When a robotic mower drives into its dock, two sprung pins slide into a pocket in its nose and press down on two of these parts, one per pole.

Datum: the inner face of the pocket's rear wall, on the pin's nominal line.
- Pins may land up to 15 mm to either side, and anywhere from 3 to 17 mm ahead of the wall.
- The pocket's plastic floor supports the part and will be shaped to suit it.
- The wall is 2.5 mm thick, with a slit 8.3 wide and 1.2 high at floor level.
- Behind it, 6.5 mm from the datum, a 2.9 mm screw is driven up into a boss 6.2 mm across. It also holds the lead's ring terminal.
- 3 A at 29.2 V, outdoors, with wet grass about and daily sliding contact.
- 30,000 a year.

The pins' scatter sets the plate: 40 mm wide covers 15 mm to either side with 5 to spare, and 20 mm long covers the depth. As the floor carries the pins' force, the part can be flat sheet with no bends, pierced and blanked in one stroke.

I choose brass, which conducts well and doesn't rust. It is tumbled to take off the burrs that would scrape the pins, then nickel-plated 5 µm thick against tarnish.

A sheet of 1 mm passes the 1.2 mm slit. The tail is 8 mm wide and 11.5 long, with a 3.2 mm hole for the screw. Beside the hole 4.8 mm² of metal remains, so 3 A means 0.6 A/mm² and no heating to speak of. The square shoulders where the tail begins stop against the wall, so a docking push doesn't reach the screw. The free corners are rounded.

The part in build123d (millimetres):

```python
"""Charge contact."""

import math
from build123d import *

DRAFT = 1
SMALL_CLEAR = 3.2
CONTACT, CONTACT_SCREW = (20, 40, 8, 11.5, 1), 6.5  # plate's length and width, tail's width and length, thickness; the screw from the tail's root


def slope(degrees):
    return math.tan(math.radians(degrees))


def peg(x, y, z0, z1, d, draft=DRAFT):
    """An upright round of diameter d at z0, that narrows by its draft toward z1."""
    base, high = Plane((x, y, z0), x_dir=(1, 0, 0), z_dir=(0, 0, z1 - z0)), abs(z1 - z0)
    return Solid.make_cone(d / 2, d / 2 - high * slope(draft), high, base) if draft else Solid.make_cylinder(d / 2, high, base)


def hole(x, y, z0, z1, d):
    return peg(x, y, z0, z1, d, 0)


def contact_outline():
    length, width, tail, reach, _ = CONTACT
    half = [(-length, width / 2, 2), (0, width / 2, 1), (0, tail / 2, 0), (reach, tail / 2, 2)]
    return half + [(x, -y, r) for x, y, r in half[::-1]]


def rounded_face(corners):
    """A face within corners (x, y, radius)."""
    area = sum(p[0] * q[1] - q[0] * p[1] for p, q in zip(corners, [*corners[1:], corners[0]]))
    with BuildSketch() as sketch:
        Polygon(*[c[:2] for c in corners[:: 1 if area > 0 else -1]], align=None)
        for x, y, r in corners:
            if r:
                fillet(sketch.vertices().sort_by_distance((x, y, 0))[0], r)
    return sketch.sketch.face()


with BuildPart() as part:
    extrude(rounded_face(contact_outline()), CONTACT[4])
    add(hole(CONTACT_SCREW, 0, -1, 2, SMALL_CLEAR), mode=Mode.SUBTRACT)

result = part.part
```
